A touch-sensing unit rides on one fingertip of a robotic hand. Design the piece that holds its parts there. Origin: the finger's end joint; X toward the tip.

- The fingertip is a rounded square, 14.2 mm across. It narrows from X 17 and ends at X 26. Its back has a groove for a 2 mm rib, and its thumb side a dimple 0.7 mm deep at X 9.5.
- A soft pad, 26 x 18.5 mm with round ends, lies on the palm side, centred at X 15 and 1 mm toward the thumb. It needs backing everywhere. A thin circuit, the tail, up to 11.5 mm from its centre line, runs along the side away from the thumb and round the pad's end at the tip, to X 31.2. The pad is foam between two electrodes, each layer 0.5 mm thick, and the tail lies level with the foam. Each electrode has a lug 3 mm wide, which reaches onto the tail as far as X 29.8.
- An electronics housing is glued on behind, by 2.4 mm holes at X −4 and 4. It is 30 mm across the finger and 20 mm along it, centred at X 0.3 and 1 mm away from the thumb, and turned 5.5°, its front edge away from the thumb.
- Two 0.5 mm leads run from the circuit at X 6.2 to the housing at X −0.5.
- The finger's middle part has a round end of 6.7 mm radius about the joint.
- It comes off by hand, yet doesn't wobble. 20 a year.

The fingertip suggests a thimble. Its hollow follows a rounded tip, and it also needs a clip, a tunnel and pegs, so it is printed in PA12 powder, where such shapes need no tool.

The hollow has 0.25 mm of play all round. Eight small ribs reach 0.04 mm into the fingertip and are meant to take up that play, so the fit doesn't depend on the whole surface. As drawn they may fail to: thimble and fingertip are both printed, and each varies by about 0.2 mm across, so the thimble can be 0.4 − 2 x 0.04 = 0.32 mm loose and wobble. Before it is made, the ribs must reach 0.25 mm in (CRUSH); they are then scraped until the thimble goes on by hand. A 2 mm rib in the groove lets it on one way only.

The thimble starts at X 7.2, clear of the joint's round end. The pad starts at X 2, so a plate 1.25 mm thick reaches back under it.

On the thumb side two slots free a clip 4 mm wide. Its barb drops into the dimple, and a lip of 1.5 mm lets a fingernail lift it.

Behind, a tongue 10 mm wide carries two 2 mm pegs for the housing, and a rib braces the housing's edge. The leads run in a slanting tunnel, 3.6 x 1.2 mm, on the side away from the thumb.

The model, in CadQuery:

```python
"""Pad carrier. A thimble, with a plate that backs the whole pad."""

import math
import cadquery as cq

FULL = 2.7  # fullness of a section: 2 is an ellipse
GAP = 0.3  # room round the lower electrode, in the land under the tail
INDEX_LENGTH, INDEX_TIP, INDEX_DOME = 26, 7.1, 9  # its end joint and its tip lie under the touch module
CARRIER_X, CARRIER_HALF, CARRIER_R, CARRIER_PLAY, CARRIER_BEVEL = (7.2, 27.5), 8.6, 2.5, 0.25, 5
CARRIER_TONGUE, CARRIER_TONGUE_W, CARRIER_WALL = -7, 10, 1.1
CRUSH_D, CRUSH_AT, CRUSH = 1.2, 3.5, 0.04  # eight ribs bear on the fingertip
KEY_D = 2
PEGS = (-4, 4)
PEG_D = 2
CLIP_X, CLIP_L, CLIP_W, CLIP_SLOT, CLIP_BARB, CLIP_LIP, DIMPLE = 9.5, 10, 4, 0.6, 0.7, 1.5, 2.4  # a nail lifts the clip by its lip to free it
RIB_X, RIB = (-6, 2), 7  # it braces the housing against the carrier's back
PAD_AT, PAD_L, PAD_W, PAD_T, PAD_RIM = (15, 1), 26, 18.5, 0.5, 0.6
PAD_END = (PAD_L - PAD_W) / 2
CONTACT, CONTACT_W = (14.8, 3.5), 3  # each electrode's lug, on its own side and its own face of the tail, ends on the middle of a plated-through contact
TAIL_TOP = 16.2
TAIL_FOOT = -11.5
TAIL_END = -5.5
TAIL_SIDE = 11.5
TAIL_BEVEL = (8, 4.5)
TAIL_PLAY = 0.1
TAIL_TRACK = (PAD_W / 2 + TAIL_PLAY + TAIL_SIDE) / 2
TAIL_LEADS = (-9.9, -7.7)
DUCT_W, DUCT_Z, DUCT_WALL = 3.6, (-9.7, -8.5), 0.8  # the leads' tunnel in the carrier's side
BOX = (30, 20, 13.5)
BOX_WALL = 1.2
BOX_AT, BOX_TURN = (0.3, -1), 5.5
LEAD_HOLE_X = 8.2


def turned(angle, x, y):
    c, s = math.cos(math.radians(angle)), math.sin(math.radians(angle))
    return x * c - y * s, x * s + y * c


def slab(points, z0, z1):
    return cq.Workplane("XY", origin=(0, 0, z0)).polyline(points).close().extrude(z1 - z0)


def brick(x, y, z):
    """A box between two values on each axis."""
    return cq.Workplane("XY", origin=(min(x), min(y), min(z))).box(*(abs(b - a) for a, b in (x, y, z)), centered=False)


def section(x, half, full):
    """The outline across X at x, by its half width and its fullness."""
    edges = []
    for high in (half, -half):
        fine = []
        for k in range(401):
            c, s = math.cos(k * math.pi / 400), math.sin(k * math.pi / 400)
            rise = abs(s) ** (2 / full) if 0 < k < 400 else 0
            fine.append(cq.Vector(x, half * math.copysign(abs(c) ** (2 / full), c), high * rise))
        run = [0]
        for a, b in zip(fine, fine[1:]):
            run.append(run[-1] + (b - a).Length)
        points = [fine[0]]
        for k in range(1, 12):
            s = run[-1] * k / 12
            i = sum(r <= s for r in run) - 1
            points.append(fine[i] + (fine[i + 1] - fine[i]) * ((s - run[i]) / (run[i + 1] - run[i])))
        points.append(fine[-1])
        ways = [cq.Vector(0, 0, math.copysign(run[-1] / 12, way * high)) for way in (1, -1)]
        edges.append(cq.Edge.makeSpline(points, tangents=ways, parameters=list(range(13)), scale=False))
    return cq.Wire.assembleEdges(edges)


def even(rows, count):
    """Rows at even steps, on curves that pass through the given ones and never overshoot them."""
    steps = [math.hypot(b[0] - a[0], b[1] - a[1]) for a, b in zip(rows, rows[1:])]
    rates = [[(v - u) / h for u, v in zip(a, b)] for a, b, h in zip(rows, rows[1:], steps)]
    slopes = [rates[0], *([2 * p * q / (p + q) if p * q > 0 else 0 for p, q in zip(a, b)] for a, b in zip(rates, rates[1:])), rates[-1]]
    out = []
    for i in range(count):
        s, k = i * sum(steps) / (count - 1), 0
        while k < len(steps) - 1 and s > steps[k]:
            s, k = s - steps[k], k + 1
        t, h = s / steps[k], steps[k]
        out.append([(1 + 2 * t) * (1 - t) ** 2 * a + t * (1 - t) ** 2 * h * p + t * t * (3 - 2 * t) * b + t * t * (t - 1) * h * q
                    for a, b, p, q in zip(rows[k], rows[k + 1], slopes[k], slopes[k + 1])])
    return out


def skin(rows, count=16):
    """A smooth solid along X through rows of section's sizes."""
    return cq.Workplane(obj=cq.Solid.makeLoft([section(*row) for row in even(rows, count)]))


DOME = (1, 0.99, 0.97, 0.93, 0.87, 0.8, 0.7, 0.6, 0.5, 0.4, 0.3, 0.2, 0.12)


def tip_rows(play):
    start = INDEX_LENGTH - INDEX_DOME
    dome = [(start + (INDEX_DOME + play) * math.sqrt(1 - f * f), (INDEX_TIP + play) * f, 2 + (FULL - 2) * f) for f in DOME]
    return [(0, INDEX_TIP + play, FULL), *dome]


turn = math.radians(BOX_TURN)
HOUSING = cq.Plane((BOX_AT[0], -CARRIER_HALF, BOX_AT[1]), (-math.sin(turn), 0, -math.cos(turn)), (0, -1, 0))
PAD = cq.Plane((PAD_AT[0], CARRIER_HALF, PAD_AT[1]), (1, 0, 0), (0, 1, 0))


def tail_face(r=0.5):
    inner = PAD_W / 2 + TAIL_PLAY
    across, along = TAIL_BEVEL[0] - r, TAIL_BEVEL[1] - r
    nx, ny = r * along / math.hypot(across, along), r * across / math.hypot(across, along)
    return (
        cq.Workplane(PAD)
        .moveTo(PAD_END + inner + r, TAIL_END)
        .lineTo(TAIL_TOP - r, TAIL_END)
        .tangentArcPoint((r, r))
        .lineTo(TAIL_TOP, TAIL_SIDE - TAIL_BEVEL[1])
        .tangentArcPoint((TAIL_TOP - r + nx, TAIL_SIDE - TAIL_BEVEL[1] + ny), relative=False)
        .lineTo(TAIL_TOP - TAIL_BEVEL[0] + nx, TAIL_SIDE - r + ny)
        .tangentArcPoint((TAIL_TOP - TAIL_BEVEL[0], TAIL_SIDE), relative=False)
        .lineTo(TAIL_FOOT + r, TAIL_SIDE)
        .tangentArcPoint((-r, -r))
        .lineTo(TAIL_FOOT, inner + r)
        .tangentArcPoint((r, -r))
        .lineTo(PAD_END, inner)
        .tangentArcPoint((inner, -inner))
        .lineTo(PAD_END + inner, TAIL_END + r)
        .tangentArcPoint((r, -r))
        .close()
    )


def crush_ribs():
    """Their places across the fingertip."""
    high = (INDEX_TIP ** FULL - CRUSH_AT ** FULL) ** (1 / FULL)
    centre = cq.Vector(CRUSH_AT, high) + cq.Vector(CRUSH_AT ** (FULL - 1), high ** (FULL - 1)).normalized() * (CRUSH_D / 2 - CRUSH)
    return [turned(quarter, side * centre.x, centre.y) for quarter in range(0, 360, 90) for side in (1, -1)]


DUCT = ((PAD_AT[0] + sum(TAIL_LEADS) / 2, CARRIER_HALF + PAD_T), (HOUSING.toWorldCoords((LEAD_HOLE_X, 0, 0)).x, -CARRIER_HALF))  # from the tail to the housing

low, high = CARRIER_X
face = INDEX_TIP + CARRIER_PLAY
carrier = (
    cq.Workplane("YZ", origin=(low, 0, 0))
    .rect(2 * CARRIER_HALF, 2 * CARRIER_HALF)
    .extrude(high - low)
    .edges("|X")
    .fillet(CARRIER_R)
)
bevel = [(high - CARRIER_BEVEL - 1, -CARRIER_HALF - 1), (high + 1, -CARRIER_HALF - 1), (high + 1, CARRIER_BEVEL - CARRIER_HALF + 1)]
for plane in ("XY", "XZ"):
    carrier = carrier.cut(cq.Workplane(plane).polyline(bevel).close().extrude(CARRIER_HALF + 1, both=True))

plate = (
    cq.Workplane(PAD)
    .slot2D(PAD_L + 2 * PAD_RIM, PAD_W + 2 * PAD_RIM)
    .extrude(face - CARRIER_HALF)
    .union(tail_face().extrude(face - CARRIER_HALF))
    .union(
        cq.Workplane(PAD)
        .polyline([(TAIL_FOOT + 1, 0), (TAIL_FOOT + 1, TAIL_TRACK), (PAD_END, TAIL_TRACK), (TAIL_TOP, 0),
                   (TAIL_TOP, PAD_AT[1] - CARRIER_HALF), (0, PAD_AT[1] - CARRIER_HALF)])
        .close()
        .extrude(face - CARRIER_HALF)
    )
    .cut(brick((-5, PAD_AT[0] - PAD_L / 2), (face - 1, CARRIER_HALF + 1), (-20, 20)))
)
carrier = carrier.union(plate)

# a land under the tail
lug = (
    cq.Workplane(PAD)
    .moveTo((PAD_END + CONTACT[0] + GAP) / 2, CONTACT[1])
    .rect(CONTACT[0] + GAP - PAD_END, CONTACT_W + 2 * GAP)
    .extrude(PAD_T)
)
carrier = carrier.union(tail_face().extrude(PAD_T).cut(lug))

carrier = carrier.union(brick((CARRIER_TONGUE, low), (-CARRIER_HALF, CARRIER_WALL - CARRIER_HALF), (-CARRIER_TONGUE_W / 2, CARRIER_TONGUE_W / 2)))
carrier = carrier.union(
    cq.Workplane(cq.Plane(HOUSING.toWorldCoords((RIB_X[0], 0, 0)), HOUSING.yDir, HOUSING.xDir))
    .polyline([(BOX[1] / 2, -1), (BOX[1] / 2 + RIB + 1, -1), (BOX[1] / 2 + 1, RIB), (BOX[1] / 2, RIB)])
    .close()
    .extrude(RIB_X[1] - RIB_X[0])
)

front, back, rail = DUCT[0][0], DUCT[1][0], DUCT_W / 2 + DUCT_WALL
carrier = carrier.union(
    slab([(front - rail, CARRIER_HALF), (back - rail, -CARRIER_HALF), (front + rail, -CARRIER_HALF), (front + rail, CARRIER_HALF)],
         DUCT_Z[0] - DUCT_WALL, DUCT_Z[1] + DUCT_WALL)
)
carrier = carrier.cut(slab([(x + side * DUCT_W / 2, y) for side in (1, -1) for x, y in DUCT[::side]], *DUCT_Z))

finger = (
    skin(tip_rows(CARRIER_PLAY), count=24)
    .cut(cq.Workplane("YZ").moveTo(-face, 0).circle(KEY_D / 2).extrude(INDEX_LENGTH))
    .cut(cq.Workplane("YZ").pushPoints(crush_ribs()).circle(CRUSH_D / 2).extrude(high))
)
carrier = carrier.cut(finger)

carrier = carrier.union(
    cq.Workplane("XZ", origin=(0, -CARRIER_HALF, 0))
    .pushPoints([(x, 0) for x in PEGS])
    .circle(PEG_D / 2)
    .extrude(BOX_WALL)
)

for side in (1, -1):  # the clip, on the side toward the thumb
    carrier = carrier.cut(brick((0, low + CLIP_L + 2), (side * CLIP_W / 2, side * (CLIP_W / 2 + CLIP_SLOT)), (0, 20)))
lip = CARRIER_HALF + CLIP_LIP
barb = [(CLIP_X - 1.4, face + 0.3), (CLIP_X + 0.4, INDEX_TIP - CLIP_BARB), (CLIP_X + DIMPLE / 2, INDEX_TIP - CLIP_BARB), (CLIP_X + DIMPLE / 2, face + 0.3)]
nail = [(low, face + 0.3), (low + CLIP_LIP, CARRIER_HALF), (low, lip), (low - CLIP_LIP, lip), (low - CLIP_LIP, lip - 1), (low, lip - 1.5)]
for points in (barb, nail):
    carrier = carrier.union(cq.Workplane("XZ").polyline(points).close().extrude(CLIP_W / 2, both=True))

result = carrier
```
